Please design the lid that closes the back of a robot's elbow housing. It comes off to reach a motor and its plug. The robot is hired out, so expect knocks; it works indoors and dry.

The housing ends in a flat rim. On that plane, with y across and z up from the datum point, its outline is 111 mm wide and runs from z = 60.7 down to −78, round above and squarer below. The plane's top leans 23° forward from square to the housing's length, so the housing's top line, carried on past the plane, falls toward the back. M3 threads, 8 mm deep, lie at (±32, 37) and (±44, −40).

The motor's round end pokes about 5 mm out through the plane, at z = −30. The elbow swings inside a fork: its axis runs along y, 53.8 mm in front of the plane at z = 1.1, and everything beyond 110 mm from it is taken. The lid should continue the housing's painted shape. 150 a year.

A flat lid would hit the motor, so this one is a shallow dome, 13 mm deep with a 3 mm wall. Inside it is nearly 10 mm deep, which leaves over 4 mm behind the motor's end. The edge curves in toward the back. Its farthest point is about 99 mm from the elbow's axis, inside the 110 mm that the fork allows.

At 150 a year a mould for this curved shape is hard to pay back, so it is sintered from PA12. Nylon gives when it is knocked instead of cracking, and powder printing needs neither draft nor a parting line. It is painted like the housing.

Four 10 mm bosses stand inside on the rim plane and take the screws' clamping force, so the thin dome does not. The heads lie in wells, on a seat 6 mm above the rim, where nothing catches on them.

The model, in build123d:

```python
"""Rear cap."""

import math
from bisect import bisect
from itertools import accumulate
from build123d import *

COVER_WALL = 3
CAP_TILT = 23
CAP_T = 13
CAP_SCREWS = [(s * y, z) for y, z in ((32, 37), (44, -40)) for s in (1, -1)]
WAYS = {"+X": (1, 0, 0), "-X": (-1, 0, 0), "+Y": (0, 1, 0), "-Y": (0, -1, 0), "+Z": (0, 0, 1), "-Z": (0, 0, -1)}


def spot(way, level, u=0, v=0):
    """The point at that level along an axis; u and v are the two other coordinates, in their order."""
    return Vector({"X": (level, u, v), "Y": (u, level, v), "Z": (u, v, level)}[way[-1]])


def face_at(way, level, u=0, v=0):
    """The plane there that looks that way."""
    return Plane(spot(way, level, u, v), x_dir=spot(way, 0, 1, 0), z_dir=WAYS[way])


def rod(axis, d, start, end, at=(0, 0), end_d=None):
    """A cylinder or cone along an axis, between two levels."""
    plane = face_at(("+" if end > start else "-") + axis[-1], start, *at)
    return Solid.make_cone(d / 2, end_d / 2, abs(end - start), plane) if end_d else Solid.make_cylinder(d / 2, abs(end - start), plane)


def rounded(points, radii):
    """A closed outline through points in space, with a radius at each corner."""
    points, ends, edges = [Vector(p) for p in points], [], []
    for k, (p, r) in enumerate(zip(points, radii)):
        a, b = (points[k - 1] - p).normalized(), (points[(k + 1) % len(points)] - p).normalized()
        half = math.acos(a.dot(b)) / 2
        ends.append((p + a * (r / math.tan(half)), p + (a + b).normalized() * (r / math.sin(half) - r), p + b * (r / math.tan(half))))
    for k, r in enumerate(radii):
        edges += [Edge.make_three_point_arc(*ends[k])] if r else []
        edges.append(Edge.make_line(ends[k][2], ends[(k + 1) % len(ends)][0]))
    return Wire(edges)


def spun(profile, axis="Z", at=(0, 0)):
    """The solid of a half section of (radius, level) or (radius, level, corner radius) about an axis."""
    rim = rounded([spot(axis, p[1], at[0] + p[0], at[1]) for p in profile], [p[2] if len(p) > 2 else 0 for p in profile])
    return Solid.revolve(Face(rim), 360, Axis(spot(axis, 0, *at), spot(axis, 1)))


def oval(x, half, low, high, below, above, mid, lean=0):
    """A section across X, widest at the height mid. below, above: 2 is an ellipse, 6 nearly square. lean: draft from y = 0."""
    fine = []
    for k in range(401):
        c, s = math.cos(k * math.pi / 400), math.sin(k * math.pi / 400) * (0 < k < 400)
        rise, power = (high - mid, above) if c > 0 else (low - mid, below)
        y = half * s ** (2 / power)
        fine.append((y, mid + (rise - math.copysign(lean * y, rise)) * abs(c) ** (2 / power)))
    run = [0, *accumulate(math.dist(a, b) for a, b in zip(fine, fine[1:]))]
    points = [fine[0]]
    for s in (run[-1] * k / 16 for k in range(1, 16)):
        i = bisect(run, s) - 1
        points.append(tuple(a + (b - a) * (s - run[i]) / (run[i + 1] - run[i]) for a, b in zip(fine[i], fine[i + 1])))
    step = run[-1] / 16
    return Wire([Edge.make_spline([Vector(x, side * y, z) for y, z in (*points, fine[-1])], [Vector(0, way * side * step, -lean * step) for way in (1, -1)], parameters=list(range(17)), scale=False) for side in (1, -1)])


CLEAR = {2.5: 2.9, 3: 3.4, 4: 4.5, 5: 5.5, 6: 6.6, 8: 9, 10: 11}
HEAD = {2.5: 4.5, 3: 5.5, 4: 7, 5: 8.5, 6: 10, 8: 13}


def screw_wells(way, level, seat_level, points, thread=3):
    """The holes of a cover's screws: clearance up to the seat, and a well for the head above it."""
    out, r, head = sum(WAYS[way]), CLEAR[thread] / 2, HEAD[thread] / 2 + 0.4
    return [spun([(0, level - out), (r, level - out), (r, seat_level), (head, seat_level), (head + 0.6, level + 50 * out), (0, level + 50 * out)], way, at) for at in points]


CAP_SCREW_X = -6


def cap_dome(wall=0):
    """The solid dome, or with a wall the room inside it. The rim plane is x = 0, and the dome rises toward -X."""
    lean, (half, low, high) = math.tan(math.radians(CAP_TILT)), (55.5 - wall, wall - 78, 60.7 - wall)
    deep, sections = CAP_T - wall, []
    for turn in (0, 15, 30, 45, 60, 75):
        x = -deep * math.sin(math.radians(turn)) / math.sin(math.radians(75))
        inset = (10 - wall) * (1 - math.cos(math.radians(turn)))
        sections.append(oval(x, half - inset, low + inset, high - inset + lean * x, 2.9, 2, lean * x / 2))
    return Solid.make_loft(sections)


with BuildPart() as cap:
    add(cap_dome())
    add(Pos(0.2, 0, 0) * cap_dome(COVER_WALL) - [rod("X", 10, 1, -20, at) for at in CAP_SCREWS], mode=Mode.SUBTRACT)
    add(screw_wells("-X", 0, CAP_SCREW_X, CAP_SCREWS), mode=Mode.SUBTRACT)

result = cap.part
```
